Please design the outer cover of a beam blanker on an electron microscope. The blanker is an electrode at 15 V that throws the beam aside. Its connection ends in an open housing, and your part closes that housing, carries the cable's socket and shields the lead between them. The vacuum is sealed further in, so this part is in air.

Datum: the housing's end face, on its axis, z outward.

- Housing: earthed aluminium, Ø78, with a recess Ø50 × 28 deep. Three M3 threads, 12 deep, on Ø64 at 105°, 225° and 345°.
- Electrode: its end, where the lead is soldered, lies at z = −22.
- Socket: BNC on the axis, facing outward, thread M10 × 0.75, 10 long, collar Ø18. The lead is soldered to its back.

The only load is a cable plugged in by hand. The space outside the housing is free. The series is 60 a year.

The lead needs an earthed metal skin all the way from housing to socket, so I make cover and neck in one piece of aluminium. It is turned from 6061 bar. About four fifths of the bar becomes chips, but there is no joint to make or to lose contact, and 60 a year do not justify a mould.

The flange is Ø78 like the housing and 6 mm thick. Three M3 screws go through it, with their heads sunk 3 mm so that they end flush.

The neck steps from Ø32 to Ø24 and ends at 62 mm. A Ø16 bore runs 50 mm up it, wide enough for slack in the lead. The last 12 mm are tapped M10 × 0.75, so the socket's 10 mm thread is held over its whole length. Its back then lies at 52 mm, 2 mm inside the tapped hole and out of an iron's reach, so the lead is soldered to it before the socket is screwed in. Its Ø18 collar sits on the Ø24 end face. Around the bore the thinner part of the neck still has 4 mm of wall, ample for plugging in a cable.

The part in FreeCAD (millimetres):

```python
"""Blanker barrel."""

import math
import FreeCAD as App
import Part
from FreeCAD import Vector


def polar(r, angle):
    return r * math.cos(math.radians(angle)), r * math.sin(math.radians(angle))


def circle(d, n, start=90):
    """n places on a pitch circle."""
    return [polar(d / 2, start + 360 * k / n) for k in range(n)]


head_d = 78
head_screws = circle(64, 3, 105)
bush_thread = 10
clear = {2: 2.4, 3: 3.4, 4: 4.5, 5: 5.5, 6: 6.6, 8: 9, 10: 11}
counterbore = {2: 4.3, 3: 6, 4: 7.5, 5: 9.5, 6: 11, 8: 14, 10: 17.5}
CENTRE = [(0, 0)]


def drill(part, d, z0, z1, at=CENTRE):
    for x, y in at:
        part = part.cut(Part.makeCylinder(d / 2, z1 - z0, Vector(x, y, z0)))
    return part


def sunk(part, thread, z0, seat, z1, at):
    """Counterbored screw holes: clear from z0 to the seat, room for the head from there to z1."""
    part = drill(part, clear[thread], z0, seat, at)
    return drill(part, counterbore[thread], seat, z1, at)


def turned(profile):
    """A profile of (radius, height) revolved about the z axis."""
    points = [Vector(r, 0, z) for r, z in profile]
    face = Part.Face(Part.makePolygon(points + points[:1]))
    return face.revolve(Vector(0, 0, 0), Vector(0, 0, 1), 360)


def stepped(z, *steps, bore):
    """A shaft from height z, in steps of (diameter, up to height)."""
    profile = [(bore / 2, z)]
    for d, to in steps:
        profile += [(d / 2, z), (d / 2, to)]
        z = to
    return turned([*profile, (bore / 2, z)])


def make_blanker_barrel():
    part = stepped(0, (head_d, 6), (32, 36), (24, 62), bore=bush_thread)
    part = drill(part, 16, 0, 50)
    return sunk(part, 3, 0, 3, 6, head_screws)


result = make_blanker_barrel()
Part.show(result)
```
